To keep a trailed line or cable off its wheels, a robot carries an eye high above its tail, and this part is the stiff length between a spring base and that eye. The base ends in an M8 stud 14 mm long on a 22 mm shoulder, the eye has an M6 stud 12 mm long on a 16 mm foot, and the eye's foot should be 480 to 600 mm above the shoulder. The line drags sideways with about 10 N, the spring lets everything lean back 9° under low obstacles, and 20 are made a year for use in all weather.

A 10 N pull at the eye bends the foot with about 10 × 0.54 = 5.4 N·m. On a 16 mm rod, hollowed there by the M8 thread, the modulus is 377 mm³ and the stress 14 MPa. Strength is no issue, so low weight on the spring decides the material.

In 6061 aluminium the rod weighs 0.28 kg; in steel it would weigh 0.82 kg and whip harder on rough ground. It needs no paint.

The diameter matches the eye's 16 mm foot and rests fully on the base's 22 mm shoulder. The length is 525 mm, inside the range asked.

The rod is sawn from stock and tapped at both ends: M8 for 16 mm and M6 for 15 mm. Both threads are deeper than their studs, so the shoulders seat before the studs reach the bottom.

CAD program (build123d, mm):

```python
"""Mast."""

from build123d import *

X, Y, Z = Vector(1, 0, 0), Vector(0, 1, 0), Vector(0, 0, 1)  # forward, left, up
CUT = Mode.SUBTRACT
MAST_LENGTH = 525


def on(at, z, x=None):
    """A place at a point, with its z along a direction."""
    z = Vector(z).normalized()
    return Plane(Vector(at), x_dir=x or (Y if abs(z.X) > 0.99 else X - z * z.X), z_dir=z).location


def bosses(points, way, d, length, mode=Mode.ADD):
    with Locations(*[on(p, way) for p in points]):
        Cylinder(d / 2, length, align=(Align.CENTER, Align.CENTER, Align.MIN), mode=mode)


def holes(points, way, d, depth=None):
    """Holes from points along way; right through the piece if no depth is given."""
    if depth:
        bosses(points, way, d, depth, CUT)
    else:
        bosses([Vector(p) - Vector(way) * 1000 for p in points], way, d, 2000, CUT)


def tapped(points, way, d, depth):
    """Blind threads, with the tap drill's hole three pitches deeper."""
    pitch = {3: 0.5, 4: 0.7, 5: 0.8, 6: 1, 8: 1.25}[d]
    holes(points, way, d, depth)
    holes(points, way, d - pitch, depth + 3 * pitch)


with BuildPart() as mast:
    bosses([(0, 0)], Z, 16, MAST_LENGTH)
    tapped([(0, 0, 0)], Z, 8, 16)
    tapped([(0, 0, MAST_LENGTH)], -Z, 6, 15)

result = mast.part
```
